This plate hangs a swivelling drive unit under a cart and carries its lift drive; 300 are needed a year. Measured from the swivel axis (x forward) and the rails' underside, it takes four M8 bolts at x 0 and -92, y ±127, on rails 200 mm apart. A lift block stands 26 mm below that underside, from x -75 to -26 and y -50 to 36, held from below by two M6 screws at x -67, y ±27.5, and by two M6 at x -31.5, y ±7 that run on into a guide sleeve's flange. The sleeve hangs underneath on the axis, with a 46 mm spigot, a 76 mm flange and four M5 on a 60 mm circle. A cover's feet sit level with the rails' underside, on M6 at x -74 and -19, y ±82. Cables sweep close below. The wheels pull with up to 800 N at the floor, 213 mm down, in a dry hall.

The block must stand 26 mm below the rails, so the plate is a channel with two wings. It is cut by laser from 5 mm S355MC and gets four bends of 5 mm inside radius, which this grade takes cold. It needs no die of its own for 300 a year.

The channel is 110 mm wide inside and takes the 86 mm block. The wings reach y ±140 and carry four slots, 9 x 18 mm, whose length across the cart takes up error in the rails' spacing. Their front ears run to x 18, around the bolts at x 0.

Ahead of the bends the floor goes on as a round nose of 40 mm radius, which covers the sleeve's 76 mm flange. The wheels' pull bends the nose at its root, so the corners there have a 10 mm radius. A 46.3 mm hole centres the spigot.

The two block screws are countersunk from below, flush, so that the cables cannot catch on them. Powder coating protects the plate.

The model, in FreeCAD:

```python
"""Mounting plate. z is the height above the hall's floor; the rails' underside is at z = 213."""

import FreeCAD as App
import Part
from FreeCAD import Vector
from math import cos, radians, sin, tan

CLEAR = {3: 3.4, 4: 4.5, 5: 5.5, 6: 6.6, 8: 9}
CONE_HEAD = {3: 6.72, 6: 13.44}
SHEET_T, SHEET_R = 5, 5
SHEET_CORNER, NOSE_CORNER = 5, 3
NOSE_ROOT = 10  # where the floor's nose takes the wheels' pull
FLOOR_Z, WING_Z, COVER_Z = 187, 213, 273  # upper faces
PLATE_BACK, PLATE_FRONT, CHANNEL_Y, FLOOR_NOSE_R = -110, -10, 55, 40
WING_FRONT, WING_Y, WING_IN = 18, 140, 92
MOUNT_X, MOUNT_Y, MOUNT_SLOT = (-92, 0), 127, (18, 9)
FOOT_SCREW_X, FOOT_SCREW_Y = (-74, -19), 82
BLOCK_SCREW_X, BLOCK_SCREW_Y = -67, 27.5
FLOOR_HOLE = 46.3
SLEEVE_PCD = 60
TOE_SCREW_X, TOE_SCREW_Y = -31.5, 7


def mirrored(corners):
    """Corners on the -y side, and back along the +y side."""
    return [*corners, *((x, -y, r) for x, y, r in reversed(corners))]


def square_bolts(pcd, x=0, y=0):
    half = pcd / 2 * cos(radians(45))
    return [(x + i * half, y + j * half) for i, j in ((1, 1), (-1, 1), (-1, -1), (1, -1))]


MOUNT_PLAN = mirrored([(PLATE_BACK, -WING_Y, SHEET_CORNER), (WING_FRONT, -WING_Y, SHEET_CORNER), (WING_FRONT, -WING_IN, NOSE_CORNER), (PLATE_FRONT, -WING_IN, NOSE_CORNER),
                       (PLATE_FRONT, -FLOOR_NOSE_R, NOSE_ROOT), (FLOOR_NOSE_R, -FLOOR_NOSE_R, FLOOR_NOSE_R)])
SLEEVE_SCREWS, TOE_SCREWS = square_bolts(SLEEVE_PCD), [(TOE_SCREW_X, s * TOE_SCREW_Y) for s in (-1, 1)]
MOUNT_SLOTS = [(x, s * MOUNT_Y) for x in MOUNT_X for s in (-1, 1)]
FOOT_SCREWS = [(x, s * FOOT_SCREW_Y) for x in FOOT_SCREW_X for s in (-1, 1)]
BLOCK_SCREWS = [(BLOCK_SCREW_X, s * BLOCK_SCREW_Y) for s in (-1, 1)]


def outline(corners):
    """A polygon with a radius at each corner."""
    edges, ends = [], []
    for before, (x, y, r), after in zip([corners[-1], *corners], corners, [*corners[1:], corners[0]]):
        p = Vector(x, y, 0)
        a = (Vector(before[0], before[1], 0) - p).normalize()
        b = (Vector(after[0], after[1], 0) - p).normalize()
        half = a.getAngle(b) / 2
        reach = r / tan(half)
        middle = p + (a + b).normalize() * (r / sin(half) - r)
        ends.append((p + a * reach, middle, p + b * reach))
    for (start, middle, end), (following, _, _) in zip(ends, [*ends[1:], ends[0]]):
        if (end - start).Length > 1e-6:
            edges.append(Part.Arc(start, middle, end).toShape())
        if (following - end).Length > 1e-6:
            edges.append(Part.LineSegment(end, following).toShape())
    return Part.Face(Part.Wire(edges))


def holes(points, d):
    """Plain holes along z, through all."""
    return [Part.makeCylinder(d / 2, COVER_Z, Vector(x, y, 0)) for x, y in points]


def slot(length, width, place, deep):
    """A round-ended slot along y, as deep along z."""
    corners = mirrored([(-length / 2, -width / 2, width / 2), (length / 2, -width / 2, width / 2)])
    shape = prism(corners, 0, deep)
    shape.Placement = App.Placement(place, App.Rotation(Vector(0, 0, 1), 90))
    return shape


def prism(corners, low, high):
    shape = outline(corners).extrude(Vector(0, 0, high - low))
    shape.translate(Vector(0, 0, low))
    return shape


def hat(inner, top, brim, reach):
    """Section of a channel with two brims: inside half width, upper face of its middle, upper face of its brims, half width in all."""
    small, large = SHEET_R, SHEET_R + SHEET_T
    upper, lower = (inner + SHEET_T, inner) if top > brim else (inner, inner + SHEET_T)
    r1, r2 = (large, small) if top > brim else (small, large)
    side = [(upper, top, r1), (upper, brim, r2), (reach, brim, 0), (reach, brim - SHEET_T, 0), (lower, brim - SHEET_T, r1), (lower, top - SHEET_T, r2)]
    face = outline([*side, *((-y, z, r) for y, z, r in reversed(side))])
    # x to y, y to z
    turn = App.Placement(Vector(0, 0, 0), App.Rotation(Vector(1, 1, 1), 120))
    return face.transformed(turn.toMatrix())


section = hat(CHANNEL_Y, FLOOR_Z, WING_Z, WING_Y)
section.translate(Vector(PLATE_BACK, 0, 0))
mount = section.extrude(Vector(-2 * PLATE_BACK, 0, 0))
mount = mount.common(prism(MOUNT_PLAN, 0, COVER_Z))

cuts = []
for x, y in MOUNT_SLOTS:  # for M8 into the cart's frame
    cuts.append(slot(*MOUNT_SLOT, Vector(x, y, 0), COVER_Z))
cuts += holes([(0, 0)], FLOOR_HOLE)
cuts += holes(SLEEVE_SCREWS, CLEAR[5])
cuts += holes([*FOOT_SCREWS, *TOE_SCREWS, *BLOCK_SCREWS], CLEAR[6])
mount = mount.cut(cuts)

head = CONE_HEAD[6] / 2
for x, y in BLOCK_SCREWS:  # flush, for the trunk cables pass under them
    mount = mount.cut(Part.makeCone(head, 0, head, Vector(x, y, FLOOR_Z - SHEET_T)))

result = mount.removeSplitter()
Part.show(result)
```
